- Keeps a mains cord from kinking where it leaves a case, and lets the product hang from a hook.
- Datum: cord axis at the outer face of the end wall.
- Cord: 8.5 mm round; the guard is fitted to it before assembly.
- Wall: 2 mm thick, bowed outward to a radius of 80 mm, split along the cord's axis, with a hexagonal opening 11.1 mm across flats, two of its corners on the split.
- Inside: free for 6 mm from the datum and 17 mm across. Outside: up to 40 mm long.
- Hook or nail up to 8 mm thick. Hanging load 10 N.
- The guard must neither turn nor pull out. Indoor use; flame-retardant.
- Moulds open straight, without side cores; 100,000 a year.

- **Material and process:** it has to flex with the cord, so it is soft TPE moulded straight onto the sheath, with the cord lying in the parting. A flame-retardant grade is still to be chosen.
- **Bending:** the sleeve is 25 mm long and tapers from 15 to 12 mm. Three grooves leave 0.8 mm over the sheath and let it bend. A 2 mm spine above and below bridges them.
- **Holding:** a hexagonal neck, 11 mm across flats and 2.6 mm long, sits in the split wall and cannot turn. A flange behind it, 15 mm across and 2 mm thick, cannot pass the opening.
- **Hanging:** an oval eye beside the sleeve opens 12 x 9 mm, enough for the 8 mm hook. Its bar is 2 x 2.4 mm; two sides share 10 N at about 1 MPa in tension; bending at its root is to be tested.
- **Mould:** the eye and grooves open square to the parting, so two halves are enough.

The part in FreeCAD (millimetres):

```python
"""Cord guard."""

import math

import FreeCAD as App
import Part
from FreeCAD import Vector

WALL = 2
CORD_D = 8.5
GUARD_LENGTH, GUARD_ROOT, GUARD_TIP, GROOVE_PITCH, GROOVE_W, GROOVE_D = 25, 15, 12, 7, 1.6, 10.1
GUARD_NECK, NECK_LENGTH = 11, 2.6  # a hexagon, so that it cannot turn
HANGER, HANGER_AT, HANGER_BAR = (16, 13), (-14, 12), 2

X_AXIS = Vector(1, 0, 0)

section = Part.Face(Part.makePolygon([
    Vector(-GUARD_LENGTH, 0, 0),
    Vector(0, 0, 0),
    Vector(0, GUARD_ROOT / 2, 0),
    Vector(-GUARD_LENGTH, GUARD_TIP / 2, 0),
    Vector(-GUARD_LENGTH, 0, 0),
]))
outer = (GROOVE_W + 0.2) / 2
inner = outer - 3 / math.tan(math.radians(84))
grooves = []
for i in (-1, 0, 1):
    x = -GUARD_LENGTH / 2 - 1 + i * GROOVE_PITCH
    grooves.append(Part.Face(Part.makePolygon([
        Vector(x - inner, GROOVE_D / 2, 0),
        Vector(x + inner, GROOVE_D / 2, 0),
        Vector(x + outer, GROOVE_D / 2 + 3, 0),
        Vector(x - outer, GROOVE_D / 2 + 3, 0),
        Vector(x - inner, GROOVE_D / 2, 0),
    ])))
section = section.cut(grooves).Faces[0]
guard = section.revolve(Vector(0, 0, 0), X_AXIS, 360)
rims = [
    e for e in guard.Edges
    if isinstance(e.Curve, Part.Circle)
    and e.Curve.Center.x < -1
    and e.Curve.Radius > GROOVE_D / 2 + 0.1
]
guard = guard.makeFillet(0.7, rims)

# a spine bridges the grooves above and below
tip, root = GUARD_TIP / 2 - 0.3, GUARD_ROOT / 2 - 0.3
spine = Part.Face(Part.makePolygon([
    Vector(1 - GUARD_LENGTH, -HANGER_BAR / 2, -tip),
    Vector(0, -HANGER_BAR / 2, -root),
    Vector(0, -HANGER_BAR / 2, root),
    Vector(1 - GUARD_LENGTH, -HANGER_BAR / 2, tip),
    Vector(1 - GUARD_LENGTH, -HANGER_BAR / 2, -tip),
])).extrude(Vector(0, HANGER_BAR, 0))

# neck
corner = GUARD_NECK / 2 / math.cos(math.pi / 6)
hexagon = [
    Vector(0, corner * math.cos(i * math.pi / 3), corner * math.sin(i * math.pi / 3))
    for i in range(6)
]
neck = Part.Face(Part.makePolygon(hexagon + hexagon[:1])).extrude(Vector(NECK_LENGTH, 0, 0))

# inner flange
flange = Part.makeCylinder(GUARD_ROOT / 2, WALL, Vector(NECK_LENGTH, 0, 0), X_AXIS)

outline, opening = [
    Part.Face(Part.Wire(
        Part.Ellipse(Vector(*HANGER_AT, 0), HANGER[0] / 2 - inset, HANGER[1] / 2 - inset).toShape()
    ))
    for inset in (0, HANGER_BAR)
]
ring = outline.cut(opening).Faces[0]
eye_half = Vector(0, 0, HANGER_BAR / 2 + 0.2)
eye = ring.extrude(eye_half).fuse(ring.extrude(-eye_half))
eye = eye.makeFillet(0.7, [
    e for e in eye.Edges
    if isinstance(e.Curve, Part.Ellipse) and abs(e.Curve.Center.z) > HANGER_BAR / 2
])

cord = Part.makeCylinder(CORD_D / 2, 2 * GUARD_LENGTH, Vector(-GUARD_LENGTH, 0, 0), X_AXIS)

body = guard.fuse([spine, neck, flange]).removeSplitter()
result = body.fuse(eye).cut(cord)
Part.show(result)
```
